- What it does: turns a robot gripper's jaws from a micro servo.
- Mate: a toothed sector with the pitch of a 14-tooth gear, module 2, 20° pressure angle, profile shift -0.05, its axis 26 mm from the servo's shaft. The servo must turn 7/6 as far as the sector.
- Travel: about 53° at the servo.
- Heights, measured down from the jaws' underside: the sector lies from 0.8 to 3.8 mm, and the servo horn's arm bears at 3.3 mm. This part goes between the jaws and that arm.
- Horn: nylon, single arm, with a hub 7 mm in diameter that reaches up through this part. A 2.2 mm tapping screw joins the two 13 mm from the shaft.
- Torque: 0.12 N m in work, 0.18 N m when the gripper stalls on an object.
- Run dry, in classrooms. Quantity: 2,000 a year.

A ratio of 7/6 against 14 teeth gives 12 teeth, and the pitch radii of 12 and 14 mm fill the 26 mm between the axes. At module 2 the teeth are coarse enough to cut by laser from 3 mm acrylic, which fits under the jaws with 0.3 mm to spare.

The gear overlaps the sector by 2.5 mm. A stall puts 0.18 N m / 12 mm = 15 N on a tooth, or about 15 / (2.5 x 2 x 0.245) = 12 MPa at its root. Acrylic bears that. The teeth are thinned for backlash, so the cut's tolerance does not jam them.

A 7.2 mm hole centres the gear on the horn's hub. The horn's screw sits 13 mm out, beyond the 9.6 mm root radius, where its hole would break into the teeth. So an arm 9.4 mm wide grows out at 150° from the tooth gap that faces the sector near mid-travel. It carries the 2.4 mm screw hole and stays clear of the sector through the whole travel.

The model, in CadQuery:

```python
"""Claw gear. A gap on +x meets the sector; the arm takes the horn's screw.

z = 0 lies on the horn's arm and z points up to the jaws, whose underside is at z = 3.3.
"""

import math
import cadquery as cq


def polar(length, degrees):
    return length * math.cos(math.radians(degrees)), length * math.sin(math.radians(degrees))


RUN = 0.2
SHEET = 3
HORN_HUB = 7
HORN_SCREW_R = 13
HORN_SCREW_HOLE = 2.4
ROD_WIDE = 8
CLAW_MODULE = 2
CLAW_GEAR_TEETH = 12
CLAW_GEAR_ARM = 150


def gear_outline(module, teeth, shift, backlash, phase=0):
    """Involute teeth of 20 degrees, each flank an arc; one tooth points at phase."""
    pressure = math.radians(20)
    pitch_r = module * teeth / 2
    base_r, tip_r, root_r = pitch_r * math.cos(pressure), pitch_r + module * (1 + shift), pitch_r - module * (1.25 - shift)
    thickness = module * (math.pi / 2 + 2 * shift * math.tan(pressure)) - backlash / 2

    def half(r):
        roll = math.acos(min(base_r / r, 1))
        return math.degrees(thickness / 2 / pitch_r + math.tan(pressure) - pressure - math.tan(roll) + roll)

    low_r = max(base_r, root_r)
    mid_r = (low_r + tip_r) / 2
    outline = cq.Workplane("XY").moveTo(*polar(root_r, phase - half(root_r)))
    for k in range(teeth):
        middle = phase + k * 360 / teeth
        if k > 0:
            outline = outline.lineTo(*polar(root_r, middle - half(root_r)))
        if root_r < base_r:
            outline = outline.lineTo(*polar(base_r, middle - half(base_r)))
        outline = (
            outline
            .threePointArc(polar(mid_r, middle - half(mid_r)), polar(tip_r, middle - half(tip_r)))
            .lineTo(*polar(tip_r, middle + half(tip_r)))
            .threePointArc(polar(mid_r, middle + half(mid_r)), polar(low_r, middle + half(low_r)))
        )
        if root_r < base_r:
            outline = outline.lineTo(*polar(root_r, middle + half(root_r)))
    return outline.close()


screw = polar(HORN_SCREW_R, CLAW_GEAR_ARM)

arm = (
    cq.Workplane("XY")
    .transformed(rotate=(0, 0, CLAW_GEAR_ARM))
    .center(HORN_SCREW_R / 2, 0)
    .slot2D(HORN_SCREW_R + ROD_WIDE + 1.4, ROD_WIDE + 1.4)
    .extrude(SHEET)
)

result = (
    gear_outline(CLAW_MODULE, CLAW_GEAR_TEETH, 0.05, 0.3, 180 / CLAW_GEAR_TEETH)
    .extrude(SHEET)
    .union(arm)
    .pushPoints([(0, 0)])
    .circle((HORN_HUB + RUN) / 2)
    .cutBlind(SHEET)
    .pushPoints([screw])
    .circle(HORN_SCREW_HOLE / 2)
    .cutBlind(SHEET)
)
```
